A toy scorpion's tail is a pair of side strips with blocks between them. I need the strip, 40,000 a year, one shape for both sides.

Datum: the lowest peg of the upright root block. That block has three pegs, at 0, 12.5 and 25 mm up. The tail's slope crosses this upright line 47.5 mm up and leans 45° forward. Measured up the slope from the crossing:

- knee block pegs at −15 and −2.5 mm
- battery case peg at 10 mm, and its M3 screw at 22.5 mm, on the outer face
- spine block pegs at 35, 47.5, 60 and 72.5 mm
- the next plate begins at 78.8 mm

The chassis top is 6.25 mm below the datum, and the deck's edge is 6.3 mm ahead. Pegs are oval, 3.46 × 3.0 mm, 2.9 mm long, with the narrow way along each row.

A child may lift the 420 g robot by the top of the tail, which is on that next plate, 83 mm ahead of the datum. The two strips share that.

One flat piece does the job: a straight run of eight holes at 12.5 mm, and a leg of three holes at 135° to it. A separate leg would need a joint at the knee, where the tail bends most.

The run is 12.4 mm wide and ends 78.7 mm up the slope, just clear of the next plate. The leg is 10.8 mm wide, with its front edge 4.6 mm from the holes, and stops 0.05 mm above the chassis.

Lifting puts 4.1 N about 83 mm ahead of the leg, or 170 N mm on each strip. Across a leg hole, with a 2.3 mm web left by the relief, that is only a few MPa. ABS, 3 mm thick, is ample.

I mould it flat. Each hole has a 3.4 mm land, 0.4 mm long, to grip the pegs. Both faces are alike, so one strip serves either side.

CAD program (build123d, mm):

```python
"""Tail strip. A straight run along x from its lowest hole, with a leg at 135 degrees that stands upright on the robot.

The origin is the run's lowest hole; the brief's datum, the leg's lowest hole, is at x = -18.6, y = -33.6.
"""

import math
from functools import cache
from build123d import *

pitch = 12.5
half = pitch / 2
thick = 3  # every plate and strip
width = 12.4  # of a strip
hole_d, large_d = 3.4, 5.2
hole_land, hole_flare = 0.4, 0.15  # only the land grips a peg; the flat faces hold the joint square
plate_corner, plate_edge = 0.8, 0.3
relief_depth, relief_rim, relief_rib = 0.35, 0.8, 0.9
hexagon_flats, collar_wall, dimple_d = 9.6, 1.25, 5.8
tyre_d = 37
axle_z = tyre_d / 2
bar_z = axle_z + pitch
chassis_z = bar_z + half + thick / 2
chassis_top = chassis_z + thick / 2
face_z = chassis_top + half
tail_lean = 45
knee_z = 94  # where the slope crosses the line of the root block
tail_slope, tail_overrun = 8, 15  # holes along the slope; the lowest lies this far past the knee
leg_holes, leg_front = 3, 4.6  # the leg that comes down to the root block, and its front edge from those holes


def turned(profile, mode=Mode.ADD):
    """Revolves a profile of (radius, z) about z."""
    with BuildSketch(Plane.XZ) as section:
        with BuildLine():
            Polyline(*profile, close=True)
        make_face()
    revolve(section.sketch, Axis.Z, mode=mode)


def polar(r, degrees):
    return r * math.cos(math.radians(degrees)), r * math.sin(math.radians(degrees))


@cache
def kit_hole(d):
    """The room of a hole through a plate: a land in the middle, flared toward both mouths."""
    r, z, land = d / 2, thick / 2, hole_land / 2
    with BuildPart() as room:
        turned([(0, -z), (r + hole_flare, -z), (r, -land), (r, land), (r + hole_flare, z), (0, z)])
    return room.part


def plate(outline, field, holes, large=(), dimples=(), between=()):
    """A kit plate with its relief in both faces.

    holes are (x, y, turn of the hexagon round it); field is the face inside the rim;
    dimples are the round hollows between the rows of a wide plate, between the holes in them.
    """
    frames = [Location((x, y, 0), (0, 0, turn)) for x, y, turn in holes]
    small = [(x, y) for x, y, _ in holes if (x, y) not in large] + list(between)
    with BuildSketch() as relief:
        if dimples:
            with Locations(*dimples):
                Circle(dimple_d / 2)
        else:
            add(field)
            with Locations(*frames):
                RegularPolygon(hexagon_flats / 2 + relief_rib, 6, major_radius=False, mode=Mode.SUBTRACT)
        with Locations(*frames):
            RegularPolygon(hexagon_flats / 2, 6, major_radius=False)
        add(field, mode=Mode.INTERSECT)
        with Locations(*[(x, y) for x, y, _ in holes]):
            Circle(hole_d / 2 + collar_wall, mode=Mode.SUBTRACT)
        if large:
            with Locations(*large):
                Circle(large_d / 2 + collar_wall, mode=Mode.SUBTRACT)
    hollows = [face for face in relief.faces() if face.area > 1.5]
    with BuildPart() as part:
        extrude(outline, thick / 2, both=True)
        fillet(part.edges().group_by(Axis.Z)[0] + part.edges().group_by(Axis.Z)[-1], plate_edge)
        add([Pos(x, y) * kit_hole(d) for places, d in ((small, hole_d), (large, large_d)) for x, y in places], mode=Mode.SUBTRACT)
        extrude([Pos(Z=z) * face for face in hollows for z in (thick / 2 - relief_depth, -thick / 2)], relief_depth, dir=(0, 0, 1), mode=Mode.SUBTRACT)
    return part.part


def cornered(corners):
    """The outline of a plate with these corners, and the field inside its rim."""
    with BuildSketch() as outline:
        Polygon(*corners, align=None)
        fillet(outline.vertices(), plate_corner)
    with BuildSketch() as field:
        Polygon(*corners, align=None)
        offset(amount=-relief_rim, kind=Kind.INTERSECTION)
    return outline.sketch, field.sketch


w, end = width / 2, (tail_slope - 1) * pitch + width / 2
down, back = Vector(polar(1, 270 - tail_lean)), Vector(polar(1, 180 - tail_lean))
lowest = Vector(tail_overrun, 0) + down * (knee_z - face_z)
toe, rear = lowest + down * w - back * leg_front, lowest + down * w + back * w
knee, heel = toe - down * ((toe.Y + w) / down.Y), rear - down * ((rear.X + w) / down.X)
holes = [(k * pitch, 0, 0) for k in range(tail_slope)]
holes += [(p.X, p.Y, 90 - tail_lean) for p in (lowest - down * k * pitch for k in range(leg_holes))]

result = plate(*cornered([(-w, w), heel, rear, toe, knee, (end, -w), (end, w)]), holes)
```
